- Hangs inside the top stage of a lift column and holds one end of its chain drive. Datum: the upper end, on the rod's axis.
- Top: lies against a 6 mm steel plate. An M6 screw comes down through it. A flat rib beside the rod stops it turning.
- Bottom: a chain anchor, screwed on with M6, seats 588 mm below the top. It is cut to suit the rod.
- Load: the chain pulls down with 1,230 N, at times 2,450 N, 13.6 mm to one side of the axis. At 1,230 N the lower end may yield 3 mm sideways.
- A long sensor board's guide lies on a face parallel to that offset, with M3 screws 78, 198, 318, 438 and 558 mm below the top.
- Section: within 20 mm square.
- Volume: 1,000 a year.

The pull itself is nothing for a steel bar. Its offset is what counts: 1,230 N x 13.6 mm bends the rod with 16.7 N m over its whole length. A 16 mm square bar yields 16.7 N m x (588 mm)² / (2EI) = 2.5 mm at the end. A 14 mm bar would yield 4.3 mm and miss the limit. With the pull added, the stress is only 29 N/mm², and 58 at peak, so mild steel is enough.

Square bar also gives the guide a flat face, and the rib and the anchor something to hold against. So the rod is stock bar, cut to 588 mm, with no milling along its length. Its upper end is faced square after sawing: 0.1 mm out of square over the 16 mm would set the lower end 3.7 mm aside.

Both ends are tapped M6, 19 mm deep. Five M3 holes, 6 mm deep, lie along one face for the guide.

The part in CadQuery (millimetres):

```python
"""Inner rod. It stands on its lower end, z = 0; the brief's datum, the upper end, lies at z = 588.25."""

import cadquery as cq

PITCH = {3: 0.5, 6: 1.0}
CORE = {3: 2.5, 6: 5.0}  # tap drills


def tapped(body, plane, points, m, depth):
    return (
        body.copyWorkplane(cq.Workplane(plane))
        .pushPoints(points)
        .hole(CORE[m], depth + 2 * PITCH[m])
        .pushPoints(points)
        .hole(m, depth)
    )


CLOSED = 730
OUT = 247
BASE_T = 10
HEAD_H = 43
Z_HEAD = BASE_T + CLOSED - HEAD_H
CHAIN_PITCH = 9.525
CHAIN_SPAN = 55
Z_SPROCKETS = (62, 62 + CHAIN_SPAN * CHAIN_PITCH)
ROD_W = 16
ROD_SOCKET = 2
ANCHOR_H = 20
ANCHOR_LINKS = (24, 30)  # pitches from the lower sprocket to the outer and the inner anchor; each pin is the upper one of an outer link
Z_INNER_ANCHOR = Z_SPROCKETS[0] + ANCHOR_LINKS[1] * CHAIN_PITCH - OUT
INNER_ROD_L = Z_HEAD - Z_INNER_ANCHOR - ANCHOR_H / 2 + ROD_SOCKET
SWITCH_SCREWS = [139 + 120 * k for k in range(5)]

length = INNER_ROD_L

lower_end = cq.Plane(origin=(0, 0, 0), xDir=(1, 0, 0), normal=(0, 0, -1))
upper_end = cq.Plane(origin=(0, 0, length), xDir=(1, 0, 0), normal=(0, 0, 1))
switch_side = cq.Plane(origin=(ROD_W / 2, 0, 0), xDir=(0, 1, 0), normal=(1, 0, 0))

rod = cq.Workplane("XY").box(ROD_W, ROD_W, length, centered=(True, True, False))
rod = tapped(rod, lower_end, [(0, 0)], 6, 19)
rod = tapped(rod, upper_end, [(0, 0)], 6, 19)
rod = tapped(rod, switch_side, [(0, z - Z_HEAD + length) for z in SWITCH_SCREWS], 3, 6)

result = rod
```
